- Brings a 6.5 mm power cable into the side of a motor and carries its gland. Datum: centre of the cores' entry slot, 9 x 3 mm, on a milled seat.
- Seat: 20 mm across, 6 mm along the motor. The housing parts before and behind it stand 0.3 mm higher, and the block mustn't rest on them.
- M2 threads 7.8 mm to each side of the slot, 4.6 mm deep.
- Rubber gasket round the slot: flange 11.4 x 5.8 mm, 1.5 mm thick, to be pressed to 1.15 mm.
- Gland nut: M12 x 1, with a seal for the cable. Four 1.4 mm cores run on from the jacket's end to the slot.
- Another cable's clamp begins 4.5 mm behind the slot. In front there is room.
- The threaded end may stand 14 mm above the seat.
- Hosed down; tugs on the cable. 20,000 a year.

The block has a hollow underside and an offset passage, so it is die-cast in A380. The M12 x 1 thread is turned and the screw holes are drilled. The bore is opened with a flat-ended cutter, which leaves no flash where the cores pass; its burrs at the window's edge must be taken off, or they cut into the cores. An ordinary drill won't do: its point would reach 2.6 mm further, and the floor is 1.75 mm thick.

The base is 20 x 15 mm. The threaded stub stands 4 mm in front of the slot: straight over it, the base would run 3 mm into the other cable's clamp. The 8.7 mm bore from above meets a slotted window from below, and the cores step across between them.

Two feet, 0.6 mm high, stand on the milled seat and hold the rest 0.3 mm clear of the neighbouring housing parts. They also set the gasket: its recess is 1.15 mm deep, so the screws can't crush it.

Two pockets underneath even out the wall. The screw heads lie in scoops that open to the corners. The stub ends 11.8 mm above the seat.

The part in FreeCAD (millimetres):

```python
"""Outlet block.

Z points away from the motor and Y to its front. The origin is on the stub's axis, level with the neighbouring housing parts; the centre of the cores' slot, on the milled seat, is at (0, -4, -0.3).
"""

import math
import FreeCAD as App
import Part
from FreeCAD import Vector

DRAFT = 1
CORE_DRAFT = 3
STOCK = 0.5  # on the cast bore's radius, before draft; the stub has 0.35
FRAME_REAR = -63.5
COVER_FRONT = -69.5
WAY_W = 9
WAY_H = 3
WAY_Z = (FRAME_REAR + COVER_FRONT) / 2
OUTLET_Z, BLOCK_L, BLOCK_W, BLOCK_H, BLOCK_R = -62.5, 15, 20, 5, 0.6
WAY_Y = WAY_Z - OUTLET_Z
BLOCK_SINK, BLOCK_LIFT, FOOT_L = 0.3, 0.3, 5.6  # two feet stand on the milled seat; the rest clears the housing parts before and behind it
GASKET_SET = 1.15
GASKET_W, GASKET_L, GASKET_R, GASKET_PLAY = 11.4, 5.8, 1, 0.2  # all of it lies on the milled seat
BLOCK_SCREW_Y, BLOCK_SEAT, BLOCK_SINK_D, BLOCK_HOLE = 7.8, 2.6, 4.6, 2.2
BLOCK_POCKET_X, BLOCK_POCKET_Y = 7, 3.5
STUB_D = 12
STUB_H = 6.5
STUB_BORE = 8.7
STUB_RELIEF = 2
STUB_ROOT = 10.6
STUB_FLOOR = GASKET_SET - BLOCK_SINK + 1.2


def rounded(width, length, radius, centre):
    """A rounded rectangle, or a slot along X where the radius is half the length."""
    a, b = width / 2 - radius, length / 2 - radius
    if b < 1e-6:
        corners = [(a, 0, -90, 90), (-a, 0, 90, 270)]
    else:
        corners = [(a, -b, -90, 0), (a, b, 0, 90), (-a, b, 90, 180), (-a, -b, 180, 270)]
    arcs = [Part.makeCircle(radius, centre + Vector(x, y, 0), Vector(0, 0, 1), start, end) for x, y, start, end in corners]
    edges = []
    for arc, following in zip(arcs, arcs[1:] + arcs[:1]):
        edges += [arc, Part.makeLine(arc.Vertexes[-1].Point, following.Vertexes[0].Point)]
    return Part.Wire(edges)


def drafted(width, length, radius, centre, height, draft):
    """A rounded block that narrows by the draft from its centre's level on; a negative height goes down."""
    inset = abs(height) * math.tan(math.radians(draft))
    start = rounded(width, length, radius, centre)
    end = rounded(width - 2 * inset, length - 2 * inset, radius - inset, centre + Vector(0, 0, height))
    return Part.makeLoft([start, end], True, True)


def bay(width, length, radius, centre, depth, draft):
    """A cored pocket with draft, with its floor's corners rounded."""
    pocket = drafted(width, length, radius, centre, depth, draft)
    floor = centre.z + depth
    return pocket.makeFillet(0.7, [e for e in pocket.Edges if abs(e.CenterOfMass.z - floor) < 1e-3])


BLOCK_SCREWS = [(k * BLOCK_SCREW_Y, WAY_Y) for k in (1, -1)]


def block_underside():
    """The recess for the gasket's flange, the window for the cores, and two pockets that even out the wall."""
    roof = GASKET_SET - BLOCK_SINK
    length = GASKET_L + 3
    front = WAY_Y + GASKET_L / 2 + GASKET_PLAY
    recess = drafted(GASKET_W + 2 * GASKET_PLAY, length, GASKET_R, Vector(0, front - length / 2, roof), -GASKET_SET, -CORE_DRAFT)
    window = bay(WAY_W, WAY_H, WAY_H / 2, Vector(0, WAY_Y, roof), BLOCK_H - 1 - roof, CORE_DRAFT)
    pockets = [bay(3, 4.8, 1.2, Vector(x, BLOCK_POCKET_Y, BLOCK_LIFT), BLOCK_H - 2, CORE_DRAFT) for x in (BLOCK_POCKET_X, -BLOCK_POCKET_X)]
    return [recess, window] + pockets


def outlet_block_casting():
    r, bore, top = STUB_D / 2 + 0.35, STUB_BORE / 2 - STOCK, BLOCK_H + STUB_H
    body = drafted(BLOCK_W, BLOCK_L, BLOCK_R, Vector(0, 0, BLOCK_LIFT), BLOCK_H - BLOCK_LIFT, 2 * DRAFT)
    feet = drafted(BLOCK_W - 0.4, FOOT_L, BLOCK_R, Vector(0, WAY_Y, BLOCK_LIFT), -BLOCK_LIFT - BLOCK_SINK, CORE_DRAFT)
    stub = Part.makeCone(r + 0.1, r - 0.1, STUB_H, Vector(0, 0, BLOCK_H))
    casting = body.fuse(feet).fuse(stub).removeSplitter()
    # the cable's bore from above meets the cores' window from below
    cable = Part.makeCone(bore - 0.1, bore + 0.25, top - STUB_FLOOR, Vector(0, 0, STUB_FLOOR))
    cable = cable.makeFillet(0.8, [e for e in cable.Edges if abs(e.CenterOfMass.z - STUB_FLOOR) < 1e-3])
    casting = casting.cut(cable)
    for hollow in block_underside():
        casting = casting.cut(hollow)
    # the screws' heads lie in scoops that open to the corners
    for x, y in BLOCK_SCREWS:
        centre = Vector(x + (5 - BLOCK_SINK_D / 2) * x / abs(x), y - 5 + BLOCK_SINK_D / 2, BLOCK_SEAT)
        casting = casting.cut(drafted(10, 10, BLOCK_SINK_D / 2, centre, BLOCK_H - BLOCK_SEAT, -CORE_DRAFT))
    return casting.removeSplitter()


r, root, top = STUB_D / 2, STUB_ROOT / 2, BLOCK_H + STUB_H
block = outlet_block_casting()

# the gland's M12 x 1 thread and its relief
relief = Part.makeCylinder(root, STUB_RELIEF, Vector(0, 0, BLOCK_H))
thread = Part.makeCylinder(r, STUB_H - STUB_RELIEF - 0.6, Vector(0, 0, BLOCK_H + STUB_RELIEF))
tip = Part.makeCone(r, r - 0.6, 0.6, Vector(0, 0, top - 0.6))
turned = relief.fuse(thread).fuse(tip)
block = block.cut(Part.makeCylinder(r + 1, STUB_H, Vector(0, 0, BLOCK_H)).cut(turned))

# a flat-ended cutter opens the bore, so that no flash stands where the cores pass
block = block.cut(Part.makeCylinder(STUB_BORE / 2, top, Vector(0, 0, STUB_FLOOR)))

for x, y in BLOCK_SCREWS:
    block = block.cut(Part.makeCylinder(BLOCK_HOLE / 2, BLOCK_SEAT + BLOCK_SINK, Vector(x, y, -BLOCK_SINK)))

result = block.removeSplitter()
Part.show(result)
```
